Hydraulic hoses leave a crawler's box beam through a window, which two stacked plates close. The beam's wall is only 5 mm thick, and this part lets the plates be screwed down.
- Beam face: 150 mm high with 12 mm corner radii. The window is 84 mm long and 98 mm high, with 12 mm corners, in the middle of the height.
- Plates: 4 mm each, 140 x 124 mm with 8 mm corners, centred on the window.
- Screws: four M8 x 16 at 116 x 90 mm. The beam has no holes behind them.
- Hose fittings pass through the window.
- The joint takes the pull of a spanner on the hose fittings, in rain and mud.
- 400 a year.

Five millimetres of beam wall is too little thread for an M8 screw that is undone for service. A welded frame adds the depth. The screws pass 8 mm of plate and have 8 mm left, one diameter. In a 10 mm frame they get all of it and stop 2 mm short of the beam.

The frame follows its neighbours in outline. Its opening repeats the beam's window, so no fitting meets a step. Its outside matches the plates, and at 124 mm high it just fits the 126 mm of flat between the beam's corners. That leaves 28 mm of width at the ends, where the screws sit, and 13 mm above and below.

It is laser-cut S355, tapped M8 and then welded round the window.

The model, in FreeCAD:

```python
"""Port frame. Welded round the beam's window, to give the screws a thread of full length."""

import FreeCAD as App
import Part
from FreeCAD import Vector

WINDOW_CORNER = 12
PORT_PLATE = (140, 124)
PORT_FRAME_T = 10
PORT_WINDOW = (84, 98)
PORT_SCREWS = (116, 90)


def rounded_block(width, height, radius):
    """Block of the frame's thickness, centred on the origin, with rounded upright edges."""
    corner = Vector(-width / 2, -height / 2, -PORT_FRAME_T / 2)
    block = Part.makeBox(width, height, PORT_FRAME_T, corner)
    upright = [e for e in block.Edges if e.BoundBox.ZLength > PORT_FRAME_T / 2]
    return block.makeFillet(radius, upright)


frame = rounded_block(*PORT_PLATE, 8)
frame = frame.cut(rounded_block(*PORT_WINDOW, WINDOW_CORNER))

for x in (-PORT_SCREWS[0] / 2, PORT_SCREWS[0] / 2):
    for y in (-PORT_SCREWS[1] / 2, PORT_SCREWS[1] / 2):
        hole = Part.makeCylinder(4, PORT_FRAME_T + 2, Vector(x, y, -PORT_FRAME_T / 2 - 1))  # M8
        frame = frame.cut(hole)

result = frame
Part.show(result)
```
